A small indoor quadcopter needs a cover for its long, flat body. Students strap or screw experiments to it, and take it off to reach the electronics.

Sizes in mm from the body's centre, y to the tail:
- it rests on walls whose outer faces lie at x ±34.2, widening to ±40.2 for |y| 75 to 113, with ends at y ±144.2
- six pillars, tapped M3 and 8 deep, stand at (±34.5, ±111) and (±29.5, 0)
- propeller tips pass at x ±49, y ±103.5, about 4 below the lid
- experiments weigh up to 0.2 kg and press down with 14 N in a hard landing; straps are up to 20 wide and run across or lengthwise
- one accessory has M2.5 screws in two opposite corners, (15.25, 59) and (−15.25, 28.5), of a 30.5 square centred at (0, 43.75)
- a lamp and a button lie below (±15, −88)
- 200 are needed a year

A flat sheet does the whole job, so the lid is routed and drilled from 2 mm phenolic laminate. Its outline stands 0.8 mm outside the walls and is 82 mm wide at most, which leaves 8 mm to the propeller tips.

The worst place for the payload is midway between pillars 111 mm apart. Counting 60 mm of width after slots and holes, 14 × 111 / 4 / (60 × 2² / 6) gives 10 MPa, so 2 mm is ample.

Four slots 26 mm long take straps that run across, and four of 23 mm take lengthwise ones; all are 2.5 mm wide. Rows of 2.5 mm holes serve other accessories, and two of them lie over the lamp and the button. Two opposite corners of the 30.5 mm square are opened to 2.7 mm so that M2.5 screws pass. The six pillar holes are 3.2 mm, with lead-ins on top.

CAD program (CadQuery, mm):

```python
"""Lid."""

import cadquery as cq

ROTORS = {  # side, end, hand (1: anticlockwise from above), angle of the first blade
    "front left": (1, -1, -1, 76),
    "front right": (-1, -1, 1, 70),
    "rear right": (-1, 1, -1, 87),
    "rear left": (1, 1, 1, 63),
}
CORNERS = [(side, end) for side, end, _, _ in ROTORS.values()]
LID_T = 2
M25_HOLE = 2.7
M3_HOLE = 3.2
LEAD_IN = 0.3
BODY_END, WAIST, BULGE = 145, 35, 41  # half sizes
BULGE_RAMPS = (63, 75, 113, 123)
BODY_CORNER, RAMP_R = 11, 6
ROOT_PILLAR, MID_PILLAR, ARM_BOLT = (34.5, 111), (29.5, 0), (34.5, 77)
LID_BORE, LID_BORE_Y = 7, 24.5
LID_SLOT_W = 2.5
LID_LONG_SLOT = (19, 40.5, 26)  # x, y, length
LID_CROSS_SLOTS, LID_CROSS_L = (66.5, 73.5), 23
LID_HOLE, SERVICE_HOLE = 2.5, (15, 88)
LID_HOLES = [(15.25, 15.25), (24.5, 20.5), ARM_BOLT, (24.5, 82.5), SERVICE_HOLE, (9.5, 93.5), (15, 120), (15, 126), (15, 132)]
LID_SQUARE_Y = 43.75  # an accessory's 30.5 mm square, with an M2.5 screw in two of its corners
STACK_PITCH = 30.5


def quad(x, y):
    """A point and its mirror images in both centre planes."""
    return list(dict.fromkeys((side * x, end * y) for side, end in CORNERS))


def moved(points, y):
    return [(px, py + y) for px, py in points]


PILLARS = quad(*ROOT_PILLAR) + quad(*MID_PILLAR)
STACK_HOLES = quad(STACK_PITCH / 2, STACK_PITCH / 2)
LID_SQUARE = moved(STACK_HOLES, LID_SQUARE_Y)
ACCESSORY_SCREWS = [max(LID_SQUARE), min(LID_SQUARE)]


def body_outline():
    """The corners of the lid's outline."""
    a, b, c, d = BULGE_RAMPS
    quarter = [(WAIST, a), (BULGE, b), (BULGE, c), (WAIST, d), (WAIST, BODY_END)]
    half = [(x, -y) for x, y in reversed(quarter)] + quarter
    return half + [(-x, -y) for x, y in half]


lid = (
    cq.Workplane("XY")
    .polyline(body_outline())
    .close()
    .extrude(LID_T)
    .edges("|Z")
    .filter(lambda e: abs(e.Center().y) < BODY_END - 1)
    .fillet(RAMP_R)
    .edges("|Z")
    .filter(lambda e: abs(e.Center().y) > BODY_END - 1)
    .fillet(BODY_CORNER)
)

lid = (
    lid.faces(">Z")
    .workplane(origin=(0, 0, LID_T))
    .pushPoints(PILLARS)
    .cskHole(M3_HOLE, M3_HOLE + 2 * LEAD_IN, 90)
    .pushPoints([point for hole in LID_HOLES for point in quad(*hole)] + LID_SQUARE)  # for accessories
    .hole(LID_HOLE)
    .pushPoints(ACCESSORY_SCREWS)  # under their heads
    .hole(M25_HOLE)
    .pushPoints(quad(0, LID_BORE_Y))
    .hole(LID_BORE)
    .pushPoints(quad(*LID_LONG_SLOT[:2]))  # for straps
    .slot2D(LID_LONG_SLOT[2], LID_SLOT_W, 90)
    .cutThruAll()
    .pushPoints([point for y in LID_CROSS_SLOTS for point in quad(0, y)])
    .slot2D(LID_CROSS_L, LID_SLOT_W)
    .cutThruAll()
)

result = lid
```
